Between the socket of an above-knee prosthetic leg and its knee sits a ring that the prosthetist turns to set the toe-out, and then locks. Below it is a receiver with a 44 mm shoulder, taken as datum, and a male M36 × 1.5 thread from 2.5 to 10.5 mm above that. The socket rests on it at 10.9 mm by four metal studs, 7.3 mm across at their ends with 4.3 mm holes, at 21.5 mm radius and at ±35° and ±105° from a common line. It passes on 1,226 N together with 100 N·m, in sweat and rain; 1,000 a year.

Only 10.9 mm lies between shoulder and socket, and the ring must hold two sets of threads in that height. I use stainless 420, turned, then hardened and tempered: it resists sweat better than plain steel, and its threads survive repeated adjustment.

The ring is 52 mm across. Outside the M36 thread that leaves room for four tapped M4 holes under the studs, with 1.5 mm of metal inside them and 2.5 mm outside. Their thread is 6.8 mm deep, 1.7 diameters.

To lock the setting, the ring is slit 1.5 mm wide on one side, and an M5 screw pinches it onto the receiver. A separate lock nut would need height that isn't there. The screw sits in a lug 18 mm wide, 28 mm from the centre, at mid-height of the lug. The slit lies opposite the common line, clear of all four holes. The underside steps down through 49 and 45.5 mm to the receiver.

The part in OpenSCAD (millimetres):

```openscad
// Socket anchor. The receiver's shoulder lies at z = 21.5, and the holes' common line points along +x.

$fn = 192;
eps = 0.01;

SIDES = [-1, 1];  // the two sides of the common line
COARSE = [[4, 0.7], [5, 0.8]];  // ISO 261 pitches

// pinch lugs: width, metal beyond the M5 screw's axis, corner radius, slit
LUG_W = 18;
LUG_EDGE = 4.8;
LUG_ROUND = 4;
SLIT = 1.5;

ANCHOR_THREAD = 36;
ANCHOR_FROM = 21.5;
ANCHOR_TO = 32.4;
ANCHOR_D = 52;
ANCHOR_PINCH = [28, 28, 1];  // radius, z, side of the screw's head
ANCHOR_LUG = [23.5, ANCHOR_TO];
OUT_EDGE = 0.3;
IN_EDGE = 0.2;
SCREW_R = 21.5;

POINT = 0.3;  // a drill's cone in diameters


// Two rings step down to the receiver.
module rings() {
    rotate_extrude()
        polygon([
            [0, ANCHOR_FROM],
            [45.5 / 2 - OUT_EDGE, ANCHOR_FROM],
            [45.5 / 2, ANCHOR_FROM + OUT_EDGE],
            [45.5 / 2, ANCHOR_FROM + 1],
            [49 / 2 - OUT_EDGE, ANCHOR_FROM + 1],
            [49 / 2, ANCHOR_FROM + 1 + OUT_EDGE],
            [49 / 2, ANCHOR_LUG[0] + 1],
            [0, ANCHOR_LUG[0] + 1]
        ]);
}


// The threaded bore, chamfered at both ends.
module bore() {
    r = ANCHOR_THREAD / 2;
    rotate_extrude()
        polygon([
            [0, ANCHOR_FROM - eps],
            [r + IN_EDGE, ANCHOR_FROM - eps],
            [r + IN_EDGE, ANCHOR_FROM],
            [r, ANCHOR_FROM + IN_EDGE],
            [r, ANCHOR_TO - IN_EDGE],
            [r + IN_EDGE, ANCHOR_TO],
            [r + IN_EDGE, ANCHOR_TO + eps],
            [0, ANCHOR_TO + eps]
        ]);
}


// A disc with a round-ended pinch lug toward -x.
module lug(ring_d, radius, start, end) {
    intersection() {
        translate([0, 0, start - 1])
            linear_extrude(end - start + 2)
                offset(r = -3.2) offset(delta = 3.2) {
                    circle(d = ring_d);
                    translate([-ring_d, -LUG_W / 2]) square([ring_d, LUG_W]);
                }
        rotate([90, 0, 0])
            linear_extrude(2 * ring_d, center = true)
                offset(r = LUG_ROUND) offset(delta = -LUG_ROUND)
                    translate([-radius - LUG_EDGE, start])
                        square([radius + LUG_EDGE + ring_d, end - start]);
    }
}


// Wall of a tapped hole as [radius, depth]: thread, tap drill and its point.
function tapped(d, start, depth, past) =
    let (core = d - lookup(d, COARSE), end = start + depth)
    [[d / 2, start], [d / 2, end], [core / 2, end],
     [core / 2, end + past], [0, end + past + POINT * core]];


// Head recess, clearance hole and M5 thread, across the lug.
module pinch_bore(radius, z, side) {
    translate([-radius, side * (LUG_W / 2 + 6), z])
        rotate([side * 90, 0, 0])
            rotate_extrude()
                polygon(concat(
                    [[0, 0], [9 / 2, 0], [9 / 2, 6], [5.5 / 2, 6], [5.5 / 2, 6 + LUG_W / 2]],
                    tapped(5, 6 + LUG_W / 2, LUG_W / 2 + 1.8, 3 * lookup(5, COARSE))
                ));
}


module screw_bores() {
    for (s = SIDES, turn = [35, 105])
        rotate([0, 0, s * turn])
            translate([SCREW_R, 0, ANCHOR_TO])
                rotate([180, 0, 0])
                    rotate_extrude()
                        polygon(concat([[0, -eps], [4 / 2, -eps]], tapped(4, 0, 6.8, 1.1)));
}


difference() {
    union() {
        rings();
        lug(ANCHOR_D, ANCHOR_PINCH[0], ANCHOR_LUG[0], ANCHOR_LUG[1]);
    }
    bore();
    pinch_bore(ANCHOR_PINCH[0], ANCHOR_PINCH[1], ANCHOR_PINCH[2]);
    screw_bores();
    translate([-ANCHOR_D, -SLIT / 2, 0])
        cube([ANCHOR_D, SLIT, 2 * ANCHOR_TO]);
}
```
